We need 160 pinions a year to steer the wheels of a driverless forklift. Each sits on a reducer shaft and turns a larger gear to and fro.

Measure down from the shaft's shoulder, which is 50 mm in diameter:
- The shaft is 39.98 mm in diameter and ends at 51 mm.
- A 12 × 8 mm parallel key lies from 3 to 48 mm, its top 23 mm from the axis.
- A 54 mm retaining disc, pulled up by an M8 screw in the shaft's end, clamps the pinion against the shoulder. Its face belongs at 52 mm.
- The mating gear has 80 teeth, module 4, 20° pressure angle. It lies from 22 to 50 mm, with its axis 200 mm away.

The ratio is 4:1. Peak torque on the pinion is 350 N m, in both directions. The teeth are greased but work close to a wet, dirty tyre.

A 4:1 ratio against 80 teeth gives 20 teeth and an 80 mm pitch circle, which fits the 200 mm centre distance.

Peak tooth force is 350 N m/40 mm = 8.75 kN. Over the gear's 28 mm face, with a form factor of 0.32, the root sees 8,750/(28 × 4 × 0.32) = 244 MPa. These few teeth mesh four times as often as the gear's, so I use 16MnCr5, hobbed and case-hardened for wear. The bore is ground afterwards to remove distortion.

The teeth are 32 mm wide and overlap the gear by 2 mm at each end. A 60 mm hub extends the part to 52 mm, so it is clamped between shoulder and disc and covers the whole key. Key pressure is 17.5 kN/(45 × 3) = 130 MPa.

The broached keyway lies under a tooth, with 11.7 mm of metal up to the root circle. Each tooth is thinned by 0.15 mm for backlash.

CAD program (CadQuery, mm):

```python
"""Steering pinion. Its face on the retaining disc is z = 0; the shaft's shoulder is at z = 52."""

import math
import cadquery as cq

MODULE = 4
PINION_TEETH = 20
BACKLASH = 0.15
PINION_W = 32
PINION_L = 52
PINION_HUB = 60
PINION_BORE = 40
KEY_W = 12
KEY_TOP = 23.3


def gear_outline(teeth):
    """Involute spur teeth of 20 degrees, one of them on +x."""
    pitch_r, pressure = MODULE * teeth / 2, math.radians(20)
    base, root, tip = pitch_r * math.cos(pressure), pitch_r - 1.25 * MODULE, pitch_r + MODULE
    half, run_out = (math.pi * MODULE / 2 - BACKLASH) / (2 * pitch_r), (pitch_r - root) / math.tan(pressure)
    start = math.hypot(root, run_out)
    step = 2 * math.pi / teeth

    def polar(r, angle):
        return r * math.cos(angle), r * math.sin(angle)

    def flank(r, hand, turn):
        roll = math.acos(base / r)
        return polar(r, turn + hand * (half + math.tan(pressure) - pressure - math.tan(roll) + roll))

    def foot(share, hand, turn):
        """The fillet that the hob's corner leaves."""
        run = share * run_out
        angle = half + ((pitch_r - root) * math.tan(pressure) + run + 0.1 * MODULE * (1 - share)) / pitch_r - math.atan(run / root)
        return polar(math.hypot(root, run), turn + hand * angle)

    outline = cq.Workplane("XY").moveTo(*foot(0, -1, 0))
    for tooth in range(teeth):
        turn = tooth * step
        outline = (
            outline
            .spline([foot(share, -1, turn) for share in (0.3, 0.5, 0.75)] + [flank(start, -1, turn)], includeCurrent=True)
            .threePointArc(flank((start + tip) / 2, -1, turn), flank(tip, -1, turn))
            .threePointArc(polar(tip, turn), flank(tip, 1, turn))
            .threePointArc(flank((start + tip) / 2, 1, turn), flank(start, 1, turn))
            .spline([foot(share, 1, turn) for share in (0.75, 0.5, 0.3, 0)], includeCurrent=True)
            .threePointArc(polar(root, turn + step / 2), foot(0, -1, turn + step))
        )
    return outline.close()


hub = cq.Workplane("XY").circle(PINION_HUB / 2).extrude(PINION_L)
keyway = cq.Workplane("XY").box(KEY_TOP, KEY_W, PINION_L, centered=(False, True, False))  # DIN 6885 keyway

result = (
    gear_outline(PINION_TEETH)
    .extrude(PINION_W)
    .union(hub)
    .faces(">Z").workplane()
    .hole(PINION_BORE)
    .faces("<Z or >Z")
    .edges(cq.selectors.BoxSelector((-KEY_TOP, -KEY_TOP, -1), (KEY_TOP, KEY_TOP, PINION_L + 1), boundingbox=True))
    .chamfer(0.5)
    .cut(keyway)
)
```
